Above the battery opening in a robot's tail, the ABS body shell is only a narrow band: the opening is 324 mm wide and ends 248 mm above the floor, and the shell ends at 270 mm. The hood's rear edge follows at 271 mm and is lifted off for service. This piece must stiffen the band and keep the hood's edge from sinking inward. Both covers are 2.7 mm thick, lean in 9° and are bowed to a radius of about 650 mm; from a height of 261 mm they curve over toward the top. The battery slides out below and must not catch. One goes into each of 1,000 robots a year.

A band 22 mm high and 324 mm long would flex when the bare shell is handled. A second layer bonded behind it doubles its thickness. It is made of ABS like the shell, so both grow alike with heat and the bond isn't strained.

The strap has to follow a surface that is bowed and also curves over, so it is thermoformed and then routed to shape. Its wall is 2.7 mm, with 0.2 mm left for adhesive.

At 360 mm it reaches 18 mm past the opening on each side, into the full-height shell. Its lower edge lies 1.5 mm above the opening, out of the battery's way. The upper edge, at 278 mm, reaches 7 mm above the hood's lower edge, 0.2 mm behind the hood. It isn't bonded there, so the hood rests against it and still lifts off.

The model, in CadQuery:

```python
"""Tail strap. Doubles the shell over the hatch, and laps the hood's rear edge."""

import math
import cadquery as cq


def tan(angle):
    return math.tan(math.radians(angle))


def sin(angle):
    return math.sin(math.radians(angle))


def cos(angle):
    return math.cos(math.radians(angle))


WIDTH, LENGTH, CLEARANCE, HOOD_TOP = 680, 890, 22, 289
SIDE_LEAN, END_LEAN = 3, 9
END_R, CORNER_R = 650, 110  # the rear is bowed like the nose
CROWN, CROWN_SIDE, CROWN_END = 28, 11, 26  # height of the blend into the top, and its width at flanks and ends
WALL = 2.7
SKIRT_TOP = 55
HATCH_Z = (SKIRT_TOP, 248)
TAIL_STRAP = (360, HATCH_Z[1] + 1.5, 278)
STRAP_BOND = 0.2


def plan_sizes(z, inset=0.0):
    """Half width, half length, corner radius and end radius of the leaning wall at a height."""
    rise = z - CLEARANCE
    return WIDTH / 2 - rise * tan(SIDE_LEAN) - inset, LENGTH / 2 - rise * tan(END_LEAN) - inset / cos(END_LEAN), CORNER_R - inset, END_R - inset


def corner_centre(half_w, half_l, corner, end):
    return half_w - corner, half_l - end + math.sqrt((end - corner) ** 2 - (half_w - corner) ** 2)


def plan(z, half_w, half_l, corner, end):
    """The body from above: straight flanks, bowed ends, round corners."""
    cx, cy = corner_centre(half_w, half_l, corner, end)
    tx, ty = cx * end / (end - corner), half_l - end + (cy - half_l + end) * end / (end - corner)
    half_turn = math.atan2(ty - cy, tx - cx) / 2
    mx, my = cx + corner * math.cos(half_turn), cy + corner * math.sin(half_turn)
    return (
        cq.Workplane("XY", origin=(0, 0, z))
        .moveTo(half_w, -cy)
        .lineTo(half_w, cy)
        .threePointArc((mx, my), (tx, ty))
        .threePointArc((0, half_l), (-tx, ty))
        .threePointArc((-mx, my), (-half_w, cy))
        .lineTo(-half_w, -cy)
        .threePointArc((-mx, -my), (-tx, -ty))
        .threePointArc((0, -half_l), (tx, -ty))
        .threePointArc((mx, -my), (half_w, -cy))
        .close()
        .val()
    )


def skin(inset=0.0, bottom=CLEARANCE):
    """The whole body as one solid, or the room that lies an inset inside it."""
    knee, crown = HOOD_TOP - CROWN, []
    for angle in range(0, 91, 15):
        z, turn = knee + (CROWN - inset) * sin(angle), 1 - cos(angle)
        half_w, half_l, corner, end = plan_sizes(z, inset)
        even = 0.3 * inset * sin(angle) ** 2 * sin(2 * angle)  # keeps the wall's thickness over the flank's tight blend
        side, nose = (CROWN_SIDE - inset) * turn + even, (CROWN_END - inset) * turn
        crown.append(plan(z, half_w - side, half_l - nose, corner - side, end - nose))
    walls = cq.Solid.makeLoft([plan(bottom, *plan_sizes(bottom, inset)), crown[0]], True)
    return cq.Workplane(obj=walls).union(cq.Workplane(obj=cq.Solid.makeLoft(crown)))


REAR = cq.Plane(origin=(0, LENGTH / 2 + 5, 0), xDir=(-1, 0, 0), normal=(0, 1, 0))


def strap_prism(plane, width, low, high, depth=150):
    return (
        cq.Workplane(plane)
        .center(0, (low + high) / 2)
        .rect(width, high - low)
        .extrude(-depth)
        .edges("|Y")
        .fillet(6)
    )


STRAP_BACK = 2 * WALL + STRAP_BOND

result = (
    skin(WALL + STRAP_BOND)
    .intersect(strap_prism(REAR, *TAIL_STRAP))
    .cut(skin(STRAP_BACK, 0))
)
```
